An encoder hangs on the tail of a servo motor's shaft, and something must stop its body from turning without forcing its bearings. The body has to follow the shaft's run-out and about 0.1 mm of axial heat growth, yet any twist would appear as a position error. The housing offers two posts with M2.5 threads at x = ±21.2 mm from the axis. The encoder has two feet, 5 mm across, with M2 threads at y = ±14.2 mm, and its feet lie just behind the plane of the posts' tops. Its 9 mm shaft passes through the middle. The room there is 47.5 mm wide and 45.5 mm high. 8000 a year.

I want a part that is stiff in its own plane against rotation and soft across it, which suits a thin flat plate. It is stamped from hard 301 stainless strip, 0.3 mm thick, and lies unstrained between posts and feet.

Slots free four straight links, each 1 mm wide. Two run beside the ears on the posts and two beside the lugs under the encoder's feet. Torque pulls and pushes along the links, where they are stiffest; I estimate 1600 N m/rad, to be tested. Growth and run-out bend them instead.

The two pairs stand at right angles, so the body can shift both ways. An 11 mm hole leaves 1 mm round the encoder's shaft. Inside and outside corners have 0.4 mm radii, because sharp ones would start fatigue cracks. The ears end 23.4 mm from the axis, inside the room.

The model, in CadQuery:

```python
"""Torque spring. Unstrained at rest. Torque runs along the links (1600 N m/rad, so the encoder rings at 2 kHz); they bend for the shaft's run-out (250 N/mm) and growth."""

import cadquery as cq

CLEAR = {2: 2.4, 2.5: 2.9, 3: 3.4}
POST_AT = 21.2
SPRING_T, SPRING_LEG, SPRING_SLOT, SPRING_R, SPRING_BORE = 0.3, 1, 1, 0.4, 11
SPRING_LINK_AT, SPRING_SCREW_AT, POST_LINKS, FOOT_LINKS = 17, 14.2, 23, 24  # where the two pairs of links lie, and their spans
EAR_W, EAR_END, FOOT_LUG_W = 6, 23.4, 5.2
POSTS = [(POST_AT, 0), (-POST_AT, 0)]
SPRING_SCREWS = [(0, SPRING_SCREW_AT), (0, -SPRING_SCREW_AT)]


def torque_spring_plate():
    """A stiff plate; slots free a pair of straight links to the ears on the posts, and a pair to the lugs under the encoder's feet."""
    edge = SPRING_SCREW_AT - SPRING_LEG / 2
    slot_depth = (FOOT_LUG_W - SPRING_LEG) / 2 + SPRING_SLOT
    post_slot_at = SPRING_LINK_AT - (SPRING_LEG + SPRING_SLOT) / 2
    lug = cq.Workplane("XY").moveTo(*SPRING_SCREWS[0]).rect(FOOT_LUG_W, FOOT_LUG_W).extrude(SPRING_T)
    foot_slot = (
        cq.Workplane("XY")
        .moveTo(0, edge - SPRING_SLOT / 2)
        .rect(FOOT_LINKS, SPRING_SLOT)
        .extrude(SPRING_T)
        .moveTo(0, edge - slot_depth / 2)
        .rect(FOOT_LUG_W + 2 * SPRING_SLOT, slot_depth)
        .extrude(SPRING_T)
        .cut(lug)
    )
    return (
        cq.Workplane("XY")
        .rect(2 * SPRING_LINK_AT + SPRING_LEG, 2 * SPRING_SCREW_AT + SPRING_LEG)
        .extrude(SPRING_T)
        .union(cq.Workplane("XY").rect(2 * EAR_END, EAR_W).extrude(SPRING_T))
        .union(cq.Workplane("XY").rect(FOOT_LUG_W, 2 * SPRING_SCREW_AT + FOOT_LUG_W).extrude(SPRING_T))
        .cut(
            cq.Workplane("XY")
            .pushPoints([(post_slot_at, 0), (-post_slot_at, 0)])
            .rect(SPRING_SLOT, POST_LINKS)
            .extrude(SPRING_T)
        )
        .cut(foot_slot)
        .cut(foot_slot.rotate((0, 0, 0), (0, 0, 1), 180))
        .edges("|Z")
        .fillet(SPRING_R)
    )


spring = (
    torque_spring_plate()
    .faces(">Z")
    .workplane(origin=(0, 0, 0))
    .hole(SPRING_BORE)
    .pushPoints(POSTS)
    .hole(CLEAR[2.5])
    .pushPoints(SPRING_SCREWS)
    .hole(CLEAR[2])
)

result = spring
```
